- An idler gear in a robot wrist runs on one 6001 ball bearing (bore 12 mm, 8 mm wide). This part carries that bearing on a cast aluminium cover.
- Datum: the faced seat on the cover's inner side, 24 mm across.
- The cover has a reamed 14 mm hole there, 11 mm deep and blind. Nothing can be reached from outside.
- The bearing's near face must stand 5.5 mm off the seat, and its inner ring must be held both ways.
- Opposite, 21 mm from the seat, lies a bearing housing that must not be touched.
- Load: 644 N across the axis at peak, reversing, in the bearing's middle plane.
- The bearing's inner ring stands still; the gear turns at up to 2,950 rpm in grease.
- Quantity: 400 a year.

With a blind hole and no access from outside, the stud is pressed in. Its shank is 14.06 mm across and 10 mm long, which leaves 1 mm under it in the hole.

A 16 mm collar, 5.5 mm thick, does two things: it stops the stud on the cover's seat and sets the bearing's distance. The journal beyond it is ground to 12.01 mm for the inner ring. A circlip groove 13.5 mm from the seat holds the bearing's far side. The end at 16 mm leaves 5 mm to the housing opposite.

The load acts 9.5 mm off the seat. That makes 6.1 Nm at the shank's mouth and about 23 MPa of bending there, so plain C45 does without hardening. The aluminium is the weaker partner: push and tilt together press on the hole's edge with some 45 MPa. The press fit's 0.06 mm already strains it by 0.4%, past its yield, so the grip under years of reversing load is to be tested.

The stud is turned from bar, and both ends are ground.

CAD program (build123d, mm):

```python
"""Idler stud. The cover's seat is z = 0; the shank points to +z, into the cover, and the journal to -z."""

import math
from build123d import *

UP = (Align.CENTER, Align.CENTER, Align.MIN)
DOWN = (Align.CENTER, Align.CENTER, Align.MAX)
TIGHT, SNUG = 0.03, 0.01  # added to the shank's radius for its press fit; added to the journal's diameter for the ball bearing (k5)


def band(bore, outside, z0, z1, edge=0):
    """The profile of a plain ring or disc."""
    return [(bore / 2, z0, edge if bore else 0), (outside / 2, z0, edge), (outside / 2, z1, edge), (bore / 2, z1, edge if bore else 0)]


SHAFT_CLIP = (11.5, 15, 1)
STUD_CLIP = (-13.5, -1)
IDLER_STUD = [(0, -16), (6 + SNUG / 2, -16, 0.5), (6 + SNUG / 2, -5.5), (8, -5.5), (8, 0), (7 + TIGHT, 0), (7 + TIGHT, 10, 0.5), (0, 10)]  # journal, collar, shank


def drill(*patterns):
    """Cuts holes into the part that is being built."""
    for h in patterns:
        with Locations(*h.places):
            Cylinder(h.d / 2, h.depth, align=DOWN, mode=Mode.SUBTRACT)
            if h.kind != "drill" and not h.through:
                Cylinder(pilot_drill(h) / 2, pilot_depth(h), align=DOWN, mode=Mode.SUBTRACT)
            if h.spot:
                Cylinder(h.spot[0] / 2, h.spot[1], align=UP, mode=Mode.SUBTRACT)
            if h.sink:
                Cone(0, h.sink / 2, h.sink / 2, align=DOWN, mode=Mode.SUBTRACT)


def pilot_drill(h):
    return {"drill": h.d, "ream": h.d - 0.2}.get(h.kind) or round(h.d - h.pitch + 0.001, 1)


def pilot_depth(h):
    return h.depth + (0 if h.through or h.kind == "drill" else 1 if h.kind == "ream" else 2 * h.pitch)


def chamfered(profile):
    """A closed profile of (radius, z) or (radius, z, chamfer), with its chamfers drawn."""
    points = []
    for before, here, after in zip(profile[-1:] + profile[:-1], profile, profile[1:] + profile[:1]):
        if len(here) == 2 or not here[2]:
            points.append(here[:2])
            continue
        for other in (before, after):
            share = here[2] / math.dist(here[:2], other[:2])
            points.append((here[0] + (other[0] - here[0]) * share, here[1] + (other[1] - here[1]) * share))
    return points


def spun(profile):
    """The solid that a profile of (radius, z) sweeps about z."""
    with BuildPart() as part:
        with BuildSketch(Plane.XZ):
            Polygon(*chamfered(profile), align=None)
        revolve(axis=Axis.Z)
    return part.part


def clip_groove(z, side):
    return SHAFT_CLIP[0] / 2, *sorted((z, z + side * (SHAFT_CLIP[2] + 0.1)))


def groove(radius, z0, z1):
    add(spun(band(2 * radius, 2 * radius + 12, z0, z1)), mode=Mode.SUBTRACT)


def turned(profile, *patterns, relief=None):
    with BuildPart() as part:
        add(spun(profile))
        if relief:
            groove(*relief)
        drill(*patterns)
    return part.part


result = turned(IDLER_STUD, relief=clip_groove(*STUD_CLIP))
```
